The third leg of a drone's launch stand slopes back to the ground at 32° below level and keeps the stand from tipping forward when the launch cord pulls. Its upper end starts 911 mm above the ground between two head plates 30 mm apart, held by M5 bolts in 8 mm sleeves 14 and 62 mm down the leg, and its lower end stands on a foot with a head 3 mm thick. A screw anchor with a 12 mm rod goes through it square to its axis, 140 mm from the lower end, and pulls along the leg with 160 N; people will also step on it at mid-length with 300 N, and we build 2,000 a year for outdoor use.

The boot decides the section, not the anchor. The leg spans 1,436 mm along the ground, so 300 N in the middle bends it with 300 x 1.436 / 4 = 108 N m. A square tube of 30 x 30 x 1.5 mm has 1,548 mm³ and sees 70 MPa. A 20 mm tube with the same wall would see 169 MPa, about the yield of 6063-T6. The 30 mm also fills the gap between the head plates without packing.

Stock tube is sawn square at both ends to 1,693 mm, which with the foot's head just reaches the ground. The two upper holes are 8.2 mm for the sleeves and run sideways.

The anchor's hole runs through the top and bottom walls. At 12.5 mm it lets the rod turn as it is screwed in. The ground holds the rod below the leg, so the rod leans in its hole and is levered between the two walls, 28.5 mm apart. The ground begins 90 mm below the lower wall; if its hold lies another 100 mm down the rod, the upper wall pushes back with 160 x 190 / 28.5 = 1,067 N, and the lower wall takes 1,067 + 160 = 1,227 N. That is 1,227 N / (12 x 1.5 mm) = 68 MPa, which is still well below the yield. Powder coating protects the tube.

The model, in OpenSCAD:

```openscad
// Rear leg, drawn from its upper end at z = 0, with Z down the leg to the foot and Y toward its underside.

$fn = 96;

TUBE_WALL = 1.5;
TUBE_R = 2;
BEAM = 30;
BEAM_START = [36, 911];
BEAM_ANGLE = 32;
BEAM_BOLTS = [14, 62];
SPACER_HOLE = 8.2;
STAKE = [12, 500];
STAKE_FROM_END = 140;
PLUG_HEAD = 3;
eps = 0.01;

// The length of a sloping tube whose plug stands on the floor.
function to_floor(height, size, slope) =
    let (edge = PLUG_HEAD * 0.4)
    (height - (size / 2 - edge) * cos(slope) - edge) / sin(slope) - PLUG_HEAD + edge;

REAR_LENGTH = to_floor(BEAM_START[1], BEAM, BEAM_ANGLE);

module rounded_square(size, r) {
    offset(r = r) offset(delta = -r) square(size, center = true);
}

// A square tube along Z, with holes [z, diameter] along X and along Y.
module tube(length, size, across = [], through = []) {
    difference() {
        linear_extrude(length) rounded_square(size, TUBE_R);
        translate([0, 0, -eps])
            linear_extrude(length + 2 * eps)
                rounded_square(size - 2 * TUBE_WALL, TUBE_R - TUBE_WALL);
        for (hole = across)
            translate([0, 0, hole[0]])
                rotate([0, 90, 0])
                    cylinder(h = 2 * size, d = hole[1], center = true);
        for (hole = through)
            translate([0, 0, hole[0]])
                rotate([90, 0, 0])
                    cylinder(h = 2 * size, d = hole[1], center = true);
    }
}

tube(
    REAR_LENGTH,
    BEAM,
    across = [for (z = BEAM_BOLTS) [z, SPACER_HOLE]],
    through = [[REAR_LENGTH - STAKE_FROM_END, STAKE[0] + 0.5]]
);
```
